Two of these, facing opposite ways, form the ends of a piston and guide it. Lengths are from the piston's middle, heights from its axis.

- Bore 25 mm, with a steel band across its top, underside at 11.4.
- It pushes onto an aluminium stub from 26 to 36.5: 19 mm round, flats 17.2 mm apart, top at 5. It must not come off in use. The core between the two stubs has the same flats, with free room out to the bore.
- The 9 mm band leaves its seat at 52 and falls 4.4 mm by 22.
- Two lugs of a band guide, 1.2 mm thick, are trapped at 26 above height 8.4.
- It carries a piston seal, 25 by 18 mm and 4.3 mm long, beyond 54, and a floating cushion seal, 12.5 mm across and 3.4 mm long.
- An 8 mm tube enters 20 mm deep. The end face, at 61, meets a rubber disc; air must still reach that face on restart.
- Up to 375 N sideways and 387 N endways, at 0.5 m/s, greased.
- 6,000 a year.

It is a bearing, a seal carrier and a clip at once, so it is moulded in acetal, which slides well and springs. Moulding alone won't hold the running fit. The lands and the piston seal's seat are moulded oversize and turned, the lands to 24.8 mm, and the cushion seal's groove is cut last.

The main land is 13.2 mm long; 375 N on 24.8 × 13.2 mm is about 1.1 MPa, or 2 MPa on the band's side, where the flat narrows it. Behind it the body narrows to 14.4 mm round the tube's cavity, which keeps most of the wall near 2.5 mm, and a rib carries the band's ramp across.

The socket has draft, so six ribs without draft grip the stub over nearly its whole length. Two arms reach past the middle, one hooked outward and one inward, so identical rings clip together. The hooks are 0.8 mm deep, and core and bore leave them about 0.6 mm of room, so they can't part in use. Crossed grooves in the end face let air past the disc.

The part in CadQuery (millimetres):

```python
"""Support ring."""

import math
import cadquery as cq

BORE = 25
DEAD_LENGTH = 100  # end face to the carriage's centre at the end of the stroke
BORE_R = BORE / 2
CAP_LENGTH = 22
BAND_T = 0.2
INNER_BAND_Z = 11.4
FLAT_DROP = BORE_R - INNER_BAND_Z  # the band cuts so much off the round bore
INNER_WAVE = (INNER_BAND_Z + BAND_T / 2, -4.4, 22, 30)
BAND_GAP = BAND_T / 2 + 0.08  # band's middle to the ramps that guide it
SLIDE_DRAFT = 0.6
PLUG_LENGTH = 15
TUBE_END = 37
DISC_T = 2
NECK_HALF = 26
PISTON_FLATS = 17.2
WINDOW_LOW = 5
WINDOW_HIGH = 8.4
STUB_R = 9.5
STUB_END = 36.5
LUG_T = 1.2
LUG_PLAY = 0.2
PISTON_HALF = DEAD_LENGTH - CAP_LENGTH - PLUG_LENGTH - DISC_T
LAND_R, LAND_TO, WAIST_R, WAIST_TO, FLANK_LEAN = 12.4, 40, 7.2, 51.3, 0.3
SOCKET_PLAY, SOCKET_RIB_W, SOCKET_RIB_PITCH = 0.1, 3, 11
SEAL_FROM, SEAL_TO, SEAL_SEAT_R, RIM_R = 54, 59, 9, 10.8
GUIDE_W, RIB_W, RAMP_RELIEF = 9.6, 2.6, 0.25
RAMP_WAVE = (INNER_WAVE[0], INNER_WAVE[1] - RAMP_RELIEF, *INNER_WAVE[2:])  # under the band guide the ramp leaves the band free
CAVITY_R, MOUTH_R = 4.8, 5.3
CAVITY_FLOOR = PISTON_HALF + PLUG_LENGTH - TUBE_END - 0.2  # the tube would stay clear of it with the whole disc squeezed away
CUSHION_SEAT_R, CUSHION_SEAT_FROM, CUSHION_SEAT_TO = 6.7, 55.6, 59.6
VENT_W, VENT_DEPTH = 2.5, 0.5
ARM_ROOT, ARM_IN, ARM_OUT, INNER_ARM_W, OUTER_ARM_W = 8.8, 9.1, 12.1, 4.4, 5.2
HOOK, HOOK_LENGTH, HOOK_LAND, HOOK_PLAY, HOOK_SLACK = 0.8, 5, 2, 0.05, 0.3


def tan(degrees):
    return math.tan(math.radians(degrees))


def wave_arcs(wave):
    """Radius and angle of the two like arcs that make each flank of a band's wave."""
    _, rise, _, run = wave
    return (run**2 + rise**2) / (4 * abs(rise)), math.degrees(2 * math.atan(abs(rise) / run))


def above_wave(wave, shift, base, right):
    """What lies between the wave's right flank, shifted upward square to itself, and the height base."""
    rest, rise, crest, run = wave
    radius, angle = wave_arcs(wave)
    way = math.copysign(1, rise)
    top, foot = (crest, rest + rise + shift), (crest + run, rest + shift)
    turn = (crest + run / 2 + way * shift * math.sin(math.radians(angle)), rest + rise / 2 + shift * math.cos(math.radians(angle)))
    return (
        cq.Workplane("XZ")
        .moveTo(-crest, base)
        .lineTo(-crest, top[1])
        .lineTo(*top)
        .radiusArc(turn, way * radius + shift)
        .radiusArc(foot, -way * radius + shift)
        .lineTo(right, foot[1])
        .lineTo(right, base)
        .close()
        .extrude(BORE, both=True)
    )


def turned(profile):
    """A closed profile of (x, radius) points, turned about X."""
    return cq.Workplane("XZ").polyline(profile).close().revolve(360, (0, 0, 0), (1, 0, 0))


def bore_shaped(profile, drop=FLAT_DROP):
    """A solid about X through (x, radius) points, flattened on top like the bore under the inner band."""
    first, last = profile[0][0], profile[-1][0]
    flattened = (
        cq.Workplane("XZ")
        .polyline([(first, -BORE), *[(x, r - drop) for x, r in profile], (last, -BORE)])
        .close()
        .extrude(BORE, both=True)
    )
    return turned([(first, 0), *profile, (last, 0)]).intersect(flattened)


def mirrored(half):
    """An outline that is alike on both sides, from its right half."""
    return [*half, *[(-a, b) for a, b in reversed(half)]]


def stub(length):
    """The end of the yoke that a support ring sits on; its flats keep the ring's band ramp uppermost."""
    flats = (
        cq.Workplane("YZ", origin=(STUB_END, 0, 0))
        .center(0, WINDOW_LOW - BORE / 2)
        .rect(PISTON_FLATS, BORE)
        .extrude(-length)
    )
    return cq.Workplane("YZ", origin=(STUB_END, 0, 0)).circle(STUB_R).extrude(-length).intersect(flats)


def ring_socket():
    """The room for the yoke's stub. Its walls have draft, but six ribs without draft hold the stub over all but the first millimetre."""
    depth, floor = STUB_END - NECK_HALF, STUB_R + SOCKET_PLAY
    draft = depth * tan(SLIDE_DRAFT)
    width = PISTON_FLATS + 2 * SOCKET_PLAY
    flats = (
        cq.Workplane("YZ", origin=(STUB_END, 0, WINDOW_LOW + SOCKET_PLAY - BORE / 2))
        .rect(width, BORE)
        .workplane(offset=-depth)
        .rect(width + 2 * draft, BORE + 2 * draft)
        .loft()
    )
    ribs = (
        cq.Workplane("YZ", origin=(STUB_END, 0, 0))
        .rect(BORE, SOCKET_RIB_W)
        .extrude(1 - depth)
        .pushPoints([(-SOCKET_RIB_PITCH / 2, 0), (SOCKET_RIB_PITCH / 2, 0)])
        .rect(SOCKET_RIB_W, BORE)
        .extrude(1 - depth)
        .cut(stub(depth - 1))
    )
    return (
        turned([(NECK_HALF, 0), (NECK_HALF, floor + draft), (STUB_END, floor), (STUB_END, 0)])
        .intersect(flats)
        .cut(ribs)
    )


def ring_cavity():
    """The blind room that the cushion tube enters."""
    step = CUSHION_SEAT_FROM + 1
    return turned([(CAVITY_FLOOR, 0), (CAVITY_FLOOR, CAVITY_R - 0.25), (step, CAVITY_R), (step + 1, MOUTH_R - 0.05), (PISTON_HALF - 0.4, MOUTH_R), (PISTON_HALF, MOUTH_R + 0.4), (PISTON_HALF, 0)])


def ring_arm(way, width):
    """It lies along the yoke's flat side. Its hook faces outward (1) or inward (-1) and meets the other ring's at the piston's middle;
    once in the barrel, the bore and the yoke leave the hooks no room to part."""
    root, tip, recess = NECK_HALF + 1, -HOOK_LENGTH, HOOK_LENGTH + 0.5
    middle, floor = (ARM_IN + ARM_OUT) / 2, -HOOK / 2 - HOOK_PLAY
    notch = [(recess, 2), (recess, floor), (-HOOK_SLACK / 2, floor), (-HOOK_SLACK / 2, HOOK / 2), (-HOOK_LAND, HOOK / 2), (tip, -HOOK / 4), (tip, 2)]
    room = cq.Workplane("XY").polyline([(x, middle + way * y) for x, y in notch]).close().extrude(width, both=True)
    return (
        cq.Workplane("XY")
        .polyline([(root, ARM_ROOT), (root, ARM_OUT), (tip, ARM_OUT), (tip, ARM_IN)])
        .close()
        .extrude(width / 2, both=True)
        .cut(room)
    )


def ring_moulding():
    """One end of the piston: bearing lands, band ramp, the piston seal's groove, and two arms that clip to the other ring's."""
    lean, back = FLANK_LEAN, NECK_HALF + 0.1
    profile = [(back, WINDOW_LOW), (back + lean, LAND_R - 0.4), (back + lean + 0.4, LAND_R), (LAND_TO, LAND_R), (LAND_TO + lean, WAIST_R), (WAIST_TO - lean, WAIST_R), (WAIST_TO, LAND_R),
               (SEAL_FROM - 0.2, LAND_R), (SEAL_FROM, SEAL_SEAT_R), (SEAL_TO, SEAL_SEAT_R), (SEAL_TO + 0.15, RIM_R), (PISTON_HALF - 0.6, RIM_R), (PISTON_HALF, RIM_R - 0.6)]
    # room for the band guide's lugs
    lug_room = cq.Workplane("XY").box(2 * LUG_T, 2 * BORE, BORE, centered=(False, True, False)).translate(
        (NECK_HALF + LUG_PLAY - LUG_T, 0, WINDOW_HIGH - LUG_PLAY)
    )
    # a rib carries the ramp across the waist
    rib = (
        cq.Workplane("YZ", origin=(LAND_TO - 1, 0, 0))
        .polyline(mirrored([(RIB_W / 2 + 0.2, 0), (RIB_W / 2, LAND_R - FLAT_DROP)]))
        .close()
        .extrude(WAIST_TO - LAND_TO + 2)
    )
    # the band's ramp
    ramp = (
        cq.Workplane("YZ")
        .polyline(mirrored([(GUIDE_W / 2, WINDOW_LOW), (GUIDE_W / 2 + 0.2, BORE_R)]))
        .close()
        .extrude(WAIST_TO + 1)
        .intersect(above_wave(RAMP_WAVE, -BAND_GAP, BORE, BORE * 3))
    )
    # vents let air past the cushion disc on restart
    vent_plane = cq.Workplane("YZ", origin=(PISTON_HALF, 0, 0))
    vents = vent_plane.rect(BORE, VENT_W).extrude(-VENT_DEPTH).union(
        cq.Workplane("YZ", origin=(PISTON_HALF, 0, 0)).rect(VENT_W, BORE).extrude(-VENT_DEPTH)
    )
    return (
        bore_shaped(profile)
        .cut(lug_room)
        .union(rib)
        .cut(ramp)
        .union(ring_arm(1, INNER_ARM_W))
        .union(ring_arm(-1, OUTER_ARM_W).rotate((0, 0, 0), (1, 0, 0), 180))
        .cut(ring_socket())
        .cut(ring_cavity())
        .cut(vents)
    )


# the cushion seal's groove
groove = (
    cq.Workplane("YZ", origin=(CUSHION_SEAT_FROM, 0, 0))
    .circle(CUSHION_SEAT_R)
    .extrude(CUSHION_SEAT_TO - CUSHION_SEAT_FROM)
)

result = ring_moulding().cut(groove)
```
